A finger lever is wanted for the manual release under an actuator's housing. Take the axis of its upright shaft as the datum.

The lever passes through a 6.1 mm cross hole in the shaft's 12 mm hub, and a 3 mm pin through hub and lever, on the axis, holds it. It swings through 100° and sinks 5 mm with the shaft on the way. At each end it runs against a 6 mm post, one 10.8 mm and one 14.2 mm from the axis, so it has to be straight there. The housing's edge crosses the lever's line about 20 mm from the axis at both ends of the swing. Beyond it we want at least 10 mm for a finger.

Expect about 25 N at the tip and allow for 50. It sees rain and wash-down. Quantity: 4,000 a year, one per actuator.

A bent rod does all of this without a joint. The 6 mm rod fits the cross hole, with a 5 mm tail behind the axis and a 3.1 mm hole for the pin.

The first 20 mm are straight, which covers both posts and reaches the housing's edge. Then the rod bends 30° on a 12 mm centre-line radius, two diameters, which mild steel takes cold without cracking, and runs on for 12 mm. The tip is 36 mm out along the arm, so about 16 mm are left for the finger.

With 50 N at the tip, 37 mm from the axis, the bending moment is greatest where the rod leaves the hub: 50 × 31 / 21.2 = 73 MPa. The stress is higher at the pin hole, which cuts the section modulus from 21.2 to 5.8 mm³. The hub holds the rod at its mouth and at the end of the tail, 11 mm apart, so 5/11 of the moment is left on the axis: 1550 × 5 / 11 / 5.8 = 121 MPa. S235 yields at 235 MPa and is enough. It needs plating against the wet, and bright chrome also makes it easy to find. Both ends are chamfered 0.4 mm.

CAD program (FreeCAD, mm):

```python
"""Lever."""

import math

import FreeCAD as App
import Part
from FreeCAD import Vector

LEVER_D = 6
LEVER_ARM = 20
LEVER_END = 12
LEVER_KINK = 30
LEVER_BEND = 12
PIN_D = 3
LEVER_TAIL = 5

X = Vector(1, 0, 0)
Y = Vector(0, 1, 0)
Z = Vector(0, 0, 1)

circle = Part.Circle(Vector(-LEVER_TAIL, 0, 0), X, LEVER_D / 2)
profile = Part.Face(Part.Wire(circle.toShape()))
arm = profile.extrude(X * (LEVER_TAIL + LEVER_ARM))

bend_centre = Vector(LEVER_ARM, LEVER_BEND, 0)
profile = profile.translated(X * (LEVER_TAIL + LEVER_ARM))
kink = profile.revolve(bend_centre, Z, LEVER_KINK)

angle = math.radians(LEVER_KINK)
end_dir = Vector(math.cos(angle), math.sin(angle), 0)
end = profile.rotated(bend_centre, Z, LEVER_KINK).extrude(end_dir * LEVER_END)

lever = arm.multiFuse([kink, end]).removeSplitter()
rims = [e for f in lever.Faces if isinstance(f.Surface, Part.Plane) for e in f.Edges]
lever = lever.makeChamfer(0.4, rims)
lever = lever.cut(Part.makeCylinder(PIN_D / 2 + 0.05, 20, Vector(0, -10, 0), Y))

result = lever
Part.show(result)
```
